- Job: front half of a toy robot's fixed, hollow head, carrying its lit face. Datum: head centre; x left, y rear, z up; mm.
- Rear half: meets at y 0; spheroid, radius 18.7, half height 15.6. Pins 1.6 × 2.5 at x,z (0,13), (±10.5,−10). Shared horns at (±9.7,12.1).
- Neck: top z −16.7, 10.2 across; socket 8.2 × 5 deep.
- Visor: inner face 0.55 below the spheroid; side edge y,z (−12.9,11.7), (−8.6,5.1), (−7.1,0.9), (−8.6,−3.3), (−14.6,−10.1). Its 1.3 mm peg passes rearward at x,z (15,0.9).
- Lens: two 5.3 mm sockets at (±5.9,0.7).
- Eye board: front face y −12.6; 2 × 5 tapping screw at (0,0.7).
- Ear rings: bore 4.6, faces x ±19.5.
- Two 0.8 mm leads leave through the neck and must resist tugging.
- Brief loads: 67 N up, 50 N down, 20 N forward. 200,000 a year.

The face needs clean detail in front and all its fixings behind, so the piece is injection-moulded in ABS and drawn forward from the seam. The wall is 1.5 mm. A recess 0.58 mm deep takes the visor and leaves 0.92 mm behind it, with 0.15 mm of room at the visor's edge.

The rear half's pins enter slots of 2.1 × 1.7 mm. Each slot points at the head's centre, so if the halves shrink differently they still stay concentric.

Half of an 8 mm spigot stands below the neck for cementing into the body. Above its bore is a 1.2 mm web with a 2.2 mm hole. The seam cuts through this hole, so the leads can be laid in and knotted above the web, which then takes a tug.

A central boss holds the eye board with one screw. Round openings of 5.6 mm pass the lens sockets, and a 2 mm hole passes the visor's peg.

The part in FreeCAD (millimetres):

```python
"""Head front."""

import math
import FreeCAD as App
import Part
from FreeCAD import Vector

SIDES = (1, -1)  # left, right
DRAFT = 0.6
SEAM = 0.08  # play round a cemented piece
LEAD_IN = 0.3
NECK_D, NECK_Z = 10.2, 59.8
SPIGOT_D = 8
SPIGOT_L = 5
SPIGOT_BORE = 5.2
LEAD_HOLE, LEAD_WEB = 2.2, 1.2  # the eye lead is knotted above this web in the neck, which takes any pull
HEAD_Z, HEAD_R, HEAD_H = 76.5, 18.7, 15.6
HEAD_WALL, HEAD_FLOOR = 1.5, -12.9  # the wall thickens round the neck
VISOR = ((-15.8, 15), (-12.9, 11.7), (-10.7, 8.5), (-8.6, 5.1), (-7.1, 0.9), (-8.6, -3.3), (-11.3, -6.7), (-14.6, -10.1),
         (-18, -13))  # its edge as seen from the side
VISOR_SUNK = 0.58
VISOR_TIP_Z = max(VISOR)[1]
VISOR_PEG_X = 15
VISOR_PEG_HOLE = 2
EYE_X, EYE_Z, PUPIL_D = 5.9, 0.7, 5.4
EYES = [(s * EYE_X, EYE_Z) for s in SIDES]
EAR_PEG = 4.4
EAR_X = 19.5
EAR_DISH = 0.3
HORN_AT, HORN_LEAN, HORN_D, HORN_H = (9.7, 12.1), 37, (5.8, 1.3), 2.6
HEAD_PINS = ((0, 13), (10.5, -10), (-10.5, -10))
HEAD_PIN_D = 1.6
PIN_SLOT, PIN_SLOT_DEPTH = (2.1, 1.7), 5.5  # the slots point at the centre, so the halves stay concentric however they shrink
EYE_BOARD_Y = -12.6
PILOT = 1.6
SCREW_BOSS = 4

UP = Vector(0, 0, 1)
FORWARD = Vector(0, -1, 0)


def drafted(length, angle=DRAFT):
    """How far a face with draft moves sideways over length."""
    return length * math.tan(math.radians(angle))


def cored(d, depth):
    """A blind hole with draft and a lead-in, running up from z = 0."""
    hole = Part.makeCone(d / 2 + 0.02, d / 2 + 0.02 - drafted(depth), depth)
    return hole.fuse(Part.makeCone(d / 2 + 0.3, d / 2 - 0.1, 0.4)).removeSplitter()


def skull(inset=0.0):
    """The head's spheroid, or the one that lies inset inside it."""
    r, h = HEAD_R - inset, HEAD_H - inset
    ellipse = Part.Ellipse(Vector(0, r, 0), Vector(0, 0, h), Vector(0, 0, 0))
    arc = Part.ArcOfEllipse(ellipse, -math.pi / 2, math.pi / 2)
    axis = Part.LineSegment(Vector(0, 0, h), Vector(0, 0, -h))
    profile = Part.Face(Part.Wire([arc.toShape(), axis.toShape()]))
    return profile.revolve(Vector(0, 0, 0), UP, 360)


def visor_prism(grow=0.0):
    x = -(HEAD_R + 4)
    edge = [Vector(x, y + grow, z) for y, z in VISOR]
    spline = Part.BSplineCurve()
    spline.interpolate(edge)
    back = Part.makePolygon([edge[-1], Vector(x, -24, edge[-1].z), Vector(x, -24, edge[0].z), edge[0]])
    profile = Part.Face(Part.Wire([spline.toShape()] + back.Edges))
    return profile.extrude(Vector(-2 * x, 0, 0))


def pin_slot(x, z, length, width, depth, taper):
    """A slot that points at the centre, running forward from y = 0."""
    along = Vector(x, 0, z).normalize()
    across = Vector(0, 1, 0).cross(along)
    reach = along * ((length - width) / 2)
    wires = []
    for y, r in ((0, width / 2), (-depth, width / 2 - drafted(depth, taper))):
        a = Vector(x, y, z) + reach
        b = Vector(x, y, z) - reach
        wires.append(Part.Wire([
            Part.Arc(a + across * r, a + along * r, a - across * r).toShape(),
            Part.LineSegment(a - across * r, b - across * r).toShape(),
            Part.Arc(b - across * r, b - along * r, b + across * r).toShape(),
            Part.LineSegment(b + across * r, a + across * r).toShape(),
        ]))
    return Part.makeLoft(wires, True, True)


def head_room(way):
    """The hollow of the head, for the half that lies toward way in y."""
    points = ((0, HEAD_FLOOR), (-10, HEAD_FLOOR + 0.2), (-10, -HEAD_H), (10, -HEAD_H), (10, HEAD_FLOOR + 0.2), (0, HEAD_FLOOR))
    floor = Part.Face(Part.makePolygon([Vector(-HEAD_R, y, z) for y, z in points]))
    room = skull(HEAD_WALL).cut(floor.extrude(Vector(2 * HEAD_R, 0, 0)))
    room = room.fuse(Part.makeCylinder(LEAD_HOLE / 2, 4, Vector(0, 0, HEAD_FLOOR + 1 - 4)))
    room = room.fuse(Part.makeCylinder(SPIGOT_BORE / 2, 10, Vector(0, 0, HEAD_FLOOR - LEAD_WEB - 10)))
    room = room.removeSplitter()
    r = HEAD_PIN_D / 2 + (1 if way < 0 else 0.45)
    for x, z in HEAD_PINS:  # bosses for the pins
        room = room.cut(Part.makeCone(r, r + drafted(14), 14, Vector(x, -way, z), Vector(0, way, 0)))
    if way < 0:  # boss for the eye board
        r = SCREW_BOSS / 2
        room = room.cut(Part.makeCone(r, r + drafted(6), 6, Vector(0, EYE_BOARD_Y, EYE_Z), FORWARD))
    return room


def head_half(way):
    neck = NECK_Z - HEAD_Z
    spigot = Part.makeCylinder(SPIGOT_D / 2, SPIGOT_L, Vector(0, 0, neck - SPIGOT_L))
    spigot = spigot.makeChamfer(0.4, [e for e in spigot.Edges if e.CenterOfMass.z < neck - SPIGOT_L + 0.01])
    ear_l = 2 * (EAR_X - EAR_DISH)
    pieces = [
        Part.makeCylinder(NECK_D / 2, 2.8, Vector(0, 0, neck)),
        spigot,
        Part.makeCylinder(EAR_PEG / 2, ear_l, Vector(-ear_l / 2, 0, 0), Vector(1, 0, 0)),
    ]
    for side in SIDES:
        horn = Part.makeCone(HORN_D[0] / 2, HORN_D[1] / 2, HORN_H)
        horn = horn.makeFillet(0.55, [e for e in horn.Edges if e.CenterOfMass.z > HORN_H - 0.01])
        horn.Placement = App.Placement(Vector(side * HORN_AT[0], 0, HORN_AT[1]),
                                       App.Rotation(Vector(0, 1, 0), side * HORN_LEAN))
        pieces.append(horn)
    half = skull()
    for piece in pieces:
        half = half.fuse(piece)
    half = half.removeSplitter().cut(head_room(way))
    return half.common(Part.makeBox(60, 30, 60, Vector(-30, -30 if way < 0 else 0, -30)))


recess = visor_prism(0.15).cut(skull(VISOR_SUNK))
half = head_half(-1).cut(recess)
for x, z in EYES:  # the lens's two sockets pass here
    half = half.cut(Part.makeCylinder(PUPIL_D / 2 + SEAM, 8, Vector(x, EYE_BOARD_Y, z), FORWARD))
half = half.cut(Part.makeCylinder(VISOR_PEG_HOLE / 2, HEAD_R, Vector(VISOR_PEG_X, 0, VISOR_TIP_Z), FORWARD))
pilot = cored(PILOT, 4.6)
pilot.Placement = App.Placement(Vector(0, EYE_BOARD_Y, EYE_Z), App.Rotation(Vector(1, 0, 0), 90))
half = half.cut(pilot)
for more, depth, taper in ((0, PIN_SLOT_DEPTH, DRAFT), (2 * LEAD_IN, 0.4, 45)):  # slots for the pins, and their lead-ins
    for x, z in HEAD_PINS:
        half = half.cut(pin_slot(x, z, PIN_SLOT[0] + more, PIN_SLOT[1] + more, depth, taper))

result = half.removeSplitter()
Part.show(result)
```
